A magnet track of 1.2 kg hangs under the carriage of a linear stage, screwed to it only near the middle. This part ties the track's end to the carriage and shields the upper magnets. y is measured across from the centre, depth from the carriage's top.
- Carriage end face: M3 threads at y ±20, depth 6.5.
- Track spine, flush with that face: y 15.5 to 23.5, depth 12.5 to 26, M4 thread at y 19.5, depth 22.
- Upper magnets: y -24 to 11, depth 12.5 to 16, ending 5.6 mm inside the face.
- Fixed coils, up to y 14.5 and at depth 16.5 to 22, pass the plate at the end of travel without touching.
- Other fixed parts begin at y ±25.5 and at depth 30.5.
- Load: half the track's weight, doubled for handling, 12 N.
- Both ends take the same part: 600 a year.

The coils pass right where a plain rectangular cover would hang, so the plate is L-shaped. Its wide part covers the upper magnets and ends at depth 16, which is 0.5 mm above the coils. A leg at one side reaches down to the spine. It begins at y 15.5 and clears the coils by 1 mm.

The plate is 48 mm wide, which leaves 1.5 mm to the fixed parts on either side. The leg is 8.5 mm wide, and beside its 4.5 mm hole 4 x 1.5 mm remain: 12 N / 6 mm² = 2 MPa. So 1.5 mm sheet is ample.

Aluminium isn't drawn towards the magnets close behind it, as steel would be. The plate is flat with plain through holes, so the laser cuts it in one go, and it can be turned round to fit the other end. It is tumbled to take off burrs, then anodised.

CAD program (OpenSCAD, mm):

```openscad
// End plate, drawn flat: x is the brief's y, and y is the height from the carriage's top, so depths are negative.

$fn = 96;
eps = 0.01;

CLEAR_3 = 3.4;
CLEAR_4 = 4.5;

YOKE_W = 48;
SPINE_Y = 19.5;

// PLATE_LOW and LEG_Y keep the plate clear of the coils, which pass it at the end of travel
PLATE_T = 1.5;
PLATE_TOP = -3;
PLATE_LOW = -16;
LEG_Y = 15.5;
LEG_LOW = -27;
PLATE_R = 3;
STEP_R = 1;

PLATE_SCREW_Y = 20;
PLATE_SCREW_Z = -6.5;
LEG_SCREW_Z = -22;

half = YOKE_W / 2;

module bar() {
    hull() {
        for (s = [-1, 1])
            translate([s * (half - PLATE_R), PLATE_TOP - PLATE_R]) circle(PLATE_R);
        translate([-half + STEP_R, PLATE_LOW + STEP_R]) circle(STEP_R);
        translate([half - STEP_R, PLATE_LOW]) square(STEP_R);
    }
}

module leg() {
    hull() {
        for (x = [LEG_Y + PLATE_R, half - PLATE_R])
            translate([x, LEG_LOW + PLATE_R]) circle(PLATE_R);
        translate([LEG_Y, PLATE_LOW]) square([half - LEG_Y, STEP_R]);
    }
}

// Fillet in the inner corner between bar and leg
module inner_fillet() {
    translate([LEG_Y - STEP_R, PLATE_LOW - STEP_R])
        difference() {
            square(STEP_R + eps);
            circle(STEP_R);
        }
}

module outline() {
    difference() {
        union() {
            bar();
            leg();
            inner_fillet();
        }
        for (s = [-1, 1])
            translate([s * PLATE_SCREW_Y, PLATE_SCREW_Z]) circle(d = CLEAR_3);
        translate([SPINE_Y, LEG_SCREW_Z]) circle(d = CLEAR_4);
    }
}

linear_extrude(height = PLATE_T, center = true) outline();
```
